At each end of its stroke, an air cylinder's piston must stop without metal touching metal. The same soft stop serves both ends, 20,000 pieces a year.

Measured from the flat seat that the stop rests on:

- It is held on a 22 mm hub, 3 mm long, with a 0.6 mm lead-in chamfer. At the hub's foot is a groove 21 mm across and 1.5 mm wide.
- The opposing flat face must first touch it at 4 mm and must never reach the hub.
- The surrounding bore is 40 mm. Air enters through a 3 mm hole in its wall and must reach the whole opposing face even while the stop is touched.
- Each stop takes 0.26 J while up to 1,257 N keeps pushing.
- Greased air, −10 to 60 °C.
- It is fitted by hand, without glue or screws.

The stop has 1 mm in which to absorb the blow, so it needs a tough and fairly stiff elastomer: TPU at 95 Shore A, injection moulded. A ring 34 mm outside and 22.4 mm inside has about 500 mm² of section. With an assumed modulus of 45 MPa it squeezes about 0.6 mm; at 60 °C nearly 0.9 mm, which must be tested.

The 34 mm rim leaves 3 mm to the bore, for the ring to spread and for air to pass. Four vents, 2 mm wide and 1 mm deep, carry the air across the striking face.

A 1.3 mm lip at the back snaps into the hub's groove. Its 21 mm bore stretches 4.8% over the hub, which a thumb can manage. The mould parts at the flat back, and 1° of draft on rim, bore and vents lets the ring come out.

The part in FreeCAD (millimetres):

```python
"""Bumper."""

import math
import FreeCAD as App
import Part
from FreeCAD import Vector

BUMPER_D, BUMPER_T = 34, 4
HUB_D = 22
HUB_GROOVE_D, HUB_GROOVE_W = 21, 1.5
BUMPER_BORE, BUMPER_LIP_T = HUB_D + 0.4, HUB_GROOVE_W - 0.2  # the lip lies in the hub's groove
BUMPER_DRAFT, BUMPER_R = 1, 0.5
VENTS, VENT_W, VENT_DEPTH = 4, 2, 1  # they let the air reach the whole piston at the end of travel

lip, bore, rim = HUB_GROOVE_D / 2, BUMPER_BORE / 2, BUMPER_D / 2
slope = math.tan(math.radians(BUMPER_DRAFT))
section = Part.Face(Part.makePolygon([
    Vector(0, lip, 0),
    Vector(BUMPER_LIP_T, lip, 0),
    Vector(BUMPER_LIP_T, bore, 0),
    Vector(BUMPER_T, bore + (BUMPER_T - BUMPER_LIP_T) * slope, 0),
    Vector(BUMPER_T, rim - BUMPER_T * slope, 0),
    Vector(0, rim, 0),
    Vector(0, lip, 0),
]))
bumper = section.revolve(Vector(0, 0, 0), Vector(1, 0, 0), 360)
bumper = bumper.makeFillet(BUMPER_R, [e for e in bumper.Edges if e.CenterOfMass.x > BUMPER_T - 0.01])


def vent_outline(x, inset):
    y1, y2 = rim / 2 + inset, rim * 3 / 2 - inset
    z = VENT_W / 2 - inset
    return Part.makePolygon([Vector(x, y1, -z), Vector(x, y2, -z), Vector(x, y2, z), Vector(x, y1, z),
                             Vector(x, y1, -z)])


# air vents across the striking face
vent = Part.makeLoft([vent_outline(BUMPER_T, 0), vent_outline(BUMPER_T - VENT_DEPTH, VENT_DEPTH * slope)], True, True)
for i in range(VENTS):
    angle = 180 / VENTS + i * 360 / VENTS
    bumper = bumper.cut(vent.rotated(Vector(0, 0, 0), Vector(1, 0, 0), angle))

result = bumper
Part.show(result)
```
